Forty times a year we need the rear half of a landing-leg foot for a cargo drone, which must absorb landings by bending. Its root enters a bonded socket in the leg: a bevelled tube 32 mm wide, from z = 42 to 98 above the ground, with a 1.2 mm wall and 4 mm bevels, open at y = 0, with a 0.5 mm chamfer round the inside of its mouth, and free for 40 mm inside. Its tip rests on a rubber pad 14 mm across and 3 mm high, centred at y = 238. The pad pushes up with about 350 N when the laden aircraft lands hard. It is used outdoors in all weathers.

The long reach to the pad makes this a soft spring, and also a highly stressed one: at y = 60 the moment is 350 N x 178 mm = 62 N m. With a 1.25 mm wall and a section of 30 x 47 mm, that gives about 27 MPa. A 1 mm wall would raise it to about 34, which leaves less in hand for a harder landing.

From there the beam tapers to about 26 x 14 mm at y = 226, which keeps the stress near 27 MPa over much of its length and spreads the bending. It is printed hollow, and the powder leaves by the open root.

The 30 mm spigot fits the socket with a 0.15 mm glue line. Its wall is 2.5 mm thick at the root, laps into the heel and fades out over 24 mm behind a 1 mm fillet. A rib under the top wall stiffens it in compression and becomes a full-height web over the pad.

CAD program (FreeCAD, mm):

```python
"""Heel."""

import math
import FreeCAD as App
import Part
from FreeCAD import Vector

BOND = 0.15  # glue line
LEG_WALL = 1.2
LEG_BEVEL = 4
KNEE = [(-100, 42, 98, 32), (0, 42, 98, 32)]
HEEL = [(60, 30, 68, 30), (226, 3, 16, 26), (250, 3, 9, 24)]
HEEL_WALL = 1.25
CLAW_RIB = 8
CLAW_POST = 40
CLAW_ROOT, CLAW_LAP, CLAW_RAMP, CLAW_FILLET = 2, 3, 24, 1  # the spigot's root is twice the heel's wall, runs on into the heel and fades out there
LEG_WEB_T = 0.9
LEG_SPIGOT = 30


def ring(half):
    """A closed outline from its left half."""
    return [*half, *[(-x, y) for x, y in reversed(half)]]


def bevelled(width, low, high, bevel):
    """Corners of a section with four bevels."""
    bevel = min(bevel, (high - low) / 3)
    half = [(width / 2 - bevel, low), (width / 2, low + bevel), (width / 2, high - bevel), (width / 2 - bevel, high)]
    return ring(half)


def triples(count):
    return [(i, j, k) for i in range(count) for j in range(i + 1, count) for k in range(j + 1, count)]


def facets(points):
    """Outward normal and ordered corners of each facet of the convex hull."""
    candidates = []
    for i, j, k in triples(len(points)):
        area = (points[j] - points[i]).cross(points[k] - points[i]).Length
        if area > 1e-9:
            candidates.append((area, i, j, k))
    found, hull = [], []
    # the largest triangles give the most exact planes
    for _, i, j, k in sorted(candidates, reverse=True):
        if any(i in face and j in face and k in face for face in found):
            continue
        out = (points[j] - points[i]).cross(points[k] - points[i]).normalize()
        heights = [out.dot(p - points[i]) for p in points]
        if max(heights) > 1e-6:
            if min(heights) < -1e-6:
                continue
            out = out * -1
        face = {n for n, height in enumerate(heights) if abs(height) <= 1e-6}
        found.append(face)
        corners = [points[n] for n in face]
        middle = Vector(0, 0, 0)
        for p in corners:
            middle = middle + p * (1 / len(corners))
        u = (corners[0] - middle).normalize()
        v = out.cross(u)
        corners.sort(key=lambda p: math.atan2(v.dot(p - middle), u.dot(p - middle)))
        hull.append((out, corners))
    return hull


def inner_corners(points, wall, limits=()):
    """Corners of the convex body through the points with each facet that much further in, cut off at the limits."""
    planes = [(out, out.dot(corners[0]) - wall) for out, corners in facets(points)] + list(limits)
    found = []
    for i, j, k in triples(len(planes)):
        (a, da), (b, db), (c, dc) = planes[i], planes[j], planes[k]
        det = a.dot(b.cross(c))
        if abs(det) < 1e-9:
            continue
        p = (b.cross(c) * da + c.cross(a) * db + a.cross(b) * dc) * (1 / det)
        if all(out.dot(p) < d + 1e-7 for out, d in planes) and all((p - q).Length > 1e-6 for q in found):
            found.append(p)
    return found


def faceted(points, wall=0):
    """The convex body through the points; with a wall, each facet lies that much further in."""
    if wall:
        points = inner_corners(points, wall)
    faces = [Part.Face(Part.makePolygon([*corners, corners[0]])) for _, corners in facets(points)]
    return Part.makeSolid(Part.makeShell(faces))


def block(x=(-600, 600), y=(-600, 600), z=(-600, 600)):
    return Part.makeBox(x[1] - x[0], y[1] - y[0], z[1] - z[0], Vector(x[0], y[0], z[0]))


def upright_sections(rows):
    return [Vector(x, y, z) for y, low, high, width in rows for x, z in bevelled(width, low, high, LEG_BEVEL)]


def knee_section(inset, y):
    _, low, high, width = KNEE[0]
    return upright_sections([(y, low + inset, high - inset, width - 2 * inset)])


def knee_bore(inset, ends):
    return faceted([corner for y in ends for corner in knee_section(inset, y)])


def face_at(shape, y):
    """The face square to Y at this height."""
    return next(f for f in shape.Faces if f.BoundBox.YLength < 1e-3 and abs(f.CenterOfMass.y - y) < 1e-3)


knee = KNEE[1]
rows = HEEL
wall = HEEL_WALL

points, start, way = upright_sections([knee, *rows]), knee[0], math.copysign(1, knee[0] - rows[0][0])
inset, tip, lap = LEG_WALL + BOND, start + way * LEG_SPIGOT, start - way * CLAW_LAP
beyond = inner_corners(points, wall, [(Vector(0, way, 0), way * (start - way * CLAW_RAMP))])
root, end = inset + wall * CLAW_ROOT, rows[-1][0]

body = faceted(points)
part = body.fuse(knee_bore(inset, (start, tip))).removeSplitter()
part = part.cut([
    faceted(knee_section(root, lap) + beyond),
    knee_bore(root, (lap, start)),
    faceted(knee_section(root, start) + knee_section(inset + LEG_WEB_T, tip)),
]).removeSplitter()

shoulder = face_at(part, start)
inner = [e for w in shoulder.Wires if not w.isSame(shoulder.OuterWire) for e in w.Edges]
part = part.makeFillet(CLAW_FILLET, inner)
part = part.makeChamfer(0.3, face_at(part, tip).OuterWire.Edges)

web = faceted(points, wall / 2).common(block((-LEG_WEB_T / 2, LEG_WEB_T / 2), sorted((lap, end))))
below = body.translated(Vector(0, 0, -CLAW_RIB)).common(block(y=sorted((start, end + way * CLAW_POST))))
part = part.fuse(web.cut(below)).removeSplitter()

result = part
Part.show(result)
```
